In a toy robot's arm lift and again in its dart launcher, a motor's worm must drive a spur gear that lies to one side of it. This part joins the two, running free on a fixed 2 mm steel pin at about 270 rpm, in grease. The acetal worm has one start, module 0.5, 6 mm pitch diameter and 7 mm outside; its axis crosses 11.85 mm from the pin. Measured along the pin from the worm's axis, the driven gear's teeth lie between 7.4 and 9.95 mm. That gear has 36 teeth of module 0.5, shifted by -0.3, on a centre 11.5 mm away. Fixed bosses end 10.55 mm from the worm's axis on that side and 1.55 mm on the other. The torque is about 8 mN·m running and 25 mN·m at worst. Two go into each robot, so 200,000 a year.

One moulding carries both gears, so no joint has to pass the torque. At 11.85 mm from the worm a wheel of 36 teeth fits, and at 11.5 mm from the next gear a pinion of ten.

The wheel is 2.5 mm wide and centred on the worm. Its teeth are straight, so it leaves the mould without turning. The worm's lead of 4.8° then runs 0.2 mm out of line across the face, and contact is short; at this load I accept that.

The pinion is 3.5 mm long and covers the driven teeth. A hub of 6.5 mm bridges the 5.5 mm between pinion and wheel. It starts 0.7 mm clear of the driven gear, which reaches to within 2.2 mm of the pin's axis.

Acetal suits the steel pin and the grease. On the acetal worm it is a like pair, which wears faster than acetal on metal: running, the teeth press with only 8/9 = 0.9 N, but they slide at about 3 m/s, so a greased pair must last the toy's life on test before the mould is cut. At worst the pinion carries 25/2.5 = 10 N, about 40 MPa at the root for a moment; running, it is about 13 MPa. The bore is 2.12 mm for 7.5 mm from the pinion's end, then widens to 2.2 mm at the wheel's, and the part is 11.5 mm long, with 0.3 mm free at each end.

The part in FreeCAD (millimetres):

```python
"""Worm wheel. The pin lies along z; z = 0 is the pinion's free end, and the worm's axis crosses at z = 10.25."""

import math

import FreeCAD as App
import Part
from FreeCAD import Vector

MODULE = 0.5
PINION = 10
WHEEL = 36
SHIFT = 0.3  # pinions have this shift, wheels its negative
FACE, STUB, LONG_STUB = 2.5, 3.5, 9  # width of the wheel, length of the pinion, and height at which the wheel starts
PIN_RUN = 2.12


def polar(r, degrees, z):
    return Vector(r * math.cos(math.radians(degrees)), r * math.sin(math.radians(degrees)), z)


def peg(d, tip, root, draft=0.6):
    """A round post or cored hole, d across at its tip and wider at its root."""
    height = root - tip
    return Part.makeCone(d / 2, d / 2 + height * math.tan(math.radians(draft)), height, Vector(0, 0, tip))


def teeth(count, z0, z1, module=MODULE):
    """A spur gear with involute flanks of 20 degrees and a tooth toward +x; each is thinned by 0.1 module for backlash."""
    shift = SHIFT if count < 20 else -SHIFT
    pitch, pressure = module * count / 2, math.radians(20)
    base, root, tip = pitch * math.cos(pressure), pitch + module * (shift - 1.25), pitch + module * (shift + (0.85 if count < 12 else 1))

    def involute(a):
        return math.tan(a) - a

    def half(r):
        return math.degrees((math.pi / 2 + 2 * shift * math.tan(pressure) - 0.1) / count + involute(pressure) - involute(math.acos(min(base / r, 1))))

    flank = [root, base, (base + tip) / 2, tip]
    edges = []
    for k in range(count):
        middle = 360 * k / count
        a, b, c, d = [polar(r, middle - half(r), z0) for r in flank]
        h, g, f, e = [polar(r, middle + half(r), z0) for r in flank]
        following = polar(root, 360 * ((k + 1) % count) / count - half(root), z0)
        edges += [
            Part.LineSegment(a, b).toShape(),
            Part.Arc(b, c, d).toShape(),
            Part.LineSegment(d, e).toShape(),
            Part.Arc(e, f, g).toShape(),
            Part.LineSegment(g, h).toShape(),
            Part.LineSegment(h, following).toShape(),
        ]
    return Part.Face(Part.Wire(edges)).extrude(Vector(0, 0, z1 - z0))


pinion = teeth(PINION, 0, STUB)
wheel = teeth(WHEEL, LONG_STUB, LONG_STUB + FACE)
hub = peg(6.5, STUB, LONG_STUB, 1)
piece = pinion.multiFuse([hub, wheel]).removeSplitter()

# The pin's hole is straight up to z = 7.5 and widens from there
piece = piece.cut(peg(PIN_RUN, 7.5, 12))
piece = piece.cut(Part.makeCylinder(PIN_RUN / 2, 8.5, Vector(0, 0, -1)))

result = piece
Part.show(result)
```
